The vacuum pump of a glass lifter needs one junction where all its suction lines meet.

- It sits on the pump's flat end cover, 84 x 104 mm, which has four M4 threads, 14 mm deep, on a 41 mm square centred 2 mm below its middle.
- Seven G1/8 connections: the pump's inlet, two reserves, a relief valve and three spares. All must be open to each other.
- The fittings have bodies up to 14 mm wide, and each must turn without touching the next. Their threads are 6 mm long.
- Vacuum down to -80 kPa; the joint to the pump cover carries no air.
- Outdoor air, some condensed water, vibration from the pump.
- 60 a year.

Seven ports on one small cover call for a solid block with drilled passages. I saw it from 50.8 mm square aluminium bar, 25.4 mm thick, so only holes remain to be made, in a drilling jig.

Two opposite sides take two ports each, 20 mm apart, which leaves 6 mm between 14 mm fittings. The other two sides take one each in the middle, and the seventh is in the front face. The six side holes are 8.8 mm and run 1 mm past the centre, so they meet there and no cross hole needs plugging. The front hole stops at mid-thickness, inside one of those passages, and leaves the back face whole.

The four screw holes stand in the corners. Between each of them and the nearest G1/8 thread, 3.4 mm of metal remains. M4 x 35 screws go right through and reach 9.6 mm into the pump.

The model, in CadQuery:

```python
"""Suction block."""

import math
import cadquery as cq

G8 = 9.728
G4 = 13.157
CLEAR = {4: 4.5, 5: 5.5, 6: 6.6, 8: 9, 10: 11}  # clearance holes, ISO 273
TAP_DRILL = {4: 3.3, 6: 5, 8: 6.8, 10: 8.5, 12: 10.2, G8: 8.8, G4: 11.8}
BLOCK = 50.8
BLOCK_T = 25.4
BLOCK_SCREWS = 41
BLOCK_ROW, BLOCK_TAP = 10, 9


def at(origin, z_dir, x_dir):
    """A place whose z axis points along z_dir."""
    return cq.Plane(origin, x_dir, z_dir).location


def drilled(d, depth, thread, thread_depth):
    """The room of a blind hole along -z, tapped at its mouth, ending in a 140 degree point."""
    return (
        cq.Workplane("XZ")
        .polyline([
            (0, 0),
            (thread / 2, 0),
            (thread / 2, -thread_depth),
            (d / 2, -thread_depth),
            (d / 2, -depth),
            (0, -depth - d / 2 * math.tan(math.radians(20))),
        ])
        .close()
        .revolve(360, (0, 0, 0), (0, 1, 0))
    )


BLOCK_PORTS = [
    at((side * BLOCK / 2, row * BLOCK_ROW, BLOCK_T / 2), (side, 0, 0), (0, 1, 0))
    for side in (-1, 1)
    for row in (1, -1)
]
BLOCK_PORTS += [at((0, side * BLOCK / 2, BLOCK_T / 2), (0, side, 0), (-side, 0, 0)) for side in (1, -1)]
TOP_PORT = at((0, BLOCK_ROW, BLOCK_T), (0, 0, 1), (-1, -0.8, 0))

block = (
    cq.Workplane("XY")
    .rect(BLOCK, BLOCK)
    .rarray(BLOCK_SCREWS, BLOCK_SCREWS, 2, 2)
    .circle(CLEAR[4] / 2)
    .extrude(BLOCK_T)
    .pushPoints(BLOCK_PORTS)
    .hole(TAP_DRILL[G8], BLOCK / 2 + 1)
    .pushPoints(BLOCK_PORTS)
    .hole(G8, BLOCK_TAP)  # G1/8
)
top_port = drilled(TAP_DRILL[G8], BLOCK_T / 2, G8, BLOCK_TAP - 2)
block = block.cut(cq.Workplane(obj=top_port.val().moved(TOP_PORT)))

result = block
```
